A peristaltic pump squeezes its soft tube with eight of these, 8,000 a year, each turning on a fixed 3 mm pin that stands 12.65 mm from the rotor's axis. The tube must be closed to 1.6 mm against a track of 18.1 mm radius about that axis, with up to 17 N a roller; the next pins are 9.7 mm away, and a 14 mm hub fills the centre. Each end takes a pressed acetal bush with a sleeve 5.1 mm across and 4 mm long and a flange 5.9 mm across and 0.8 mm thick, which runs against discs 15.2 mm apart, and the rollers are wiped with ethanol.

The diameter follows from the gap: 18.1 - 1.6 - 12.65 = 3.85 mm of radius, so 7.7 mm. Neighbours then clear each other by 2.0 mm and the hub by 1.8 mm.

I turn it from 303 bar, which cuts freely and stands the ethanol. Bore and outside are cut in one chucking, since any runout would show as a changing squeeze.

The bore is 5 mm, 0.1 mm tight on the bushes, and leaves a wall of 1.35 mm. Each end has a recess 6.3 mm wide and 0.6 mm deep for the bush's flange, which stands 0.2 mm proud and keeps steel off the discs. With a length of 14.4 mm the roller and its flanges take 14.8 mm, so 0.4 mm of end float remains. The bore's mouths are chamfered to lead the bushes in, and the outer edges are broken by 0.2 mm to spare the tube.

The model, in FreeCAD:

```python
"""Roller."""

import FreeCAD as App
import Part
from FreeCAD import Vector

SMALL_BREAK = 0.2
ROLLER_D = 7.7
ROLLER_L = 14.4
ROLLER_BORE, RECESS_D, RECESS_L = 5, 6.3, 0.6


def rims(part, radius):
    """The circles of a turned piece with the given radius."""
    return [e for e in part.Edges if isinstance(e.Curve, Part.Circle) and abs(e.Curve.Radius - radius) < 0.01]


roller = Part.makeCylinder(ROLLER_D / 2, ROLLER_L)
roller = roller.makeChamfer(SMALL_BREAK, rims(roller, ROLLER_D / 2))

roller = roller.cut(Part.makeCylinder(ROLLER_BORE / 2, ROLLER_L))
for z in (0, ROLLER_L - RECESS_L):
    roller = roller.cut(Part.makeCylinder(RECESS_D / 2, RECESS_L, Vector(0, 0, z)))
roller = roller.makeChamfer(SMALL_BREAK, rims(roller, ROLLER_BORE / 2))

result = roller
Part.show(result)
```
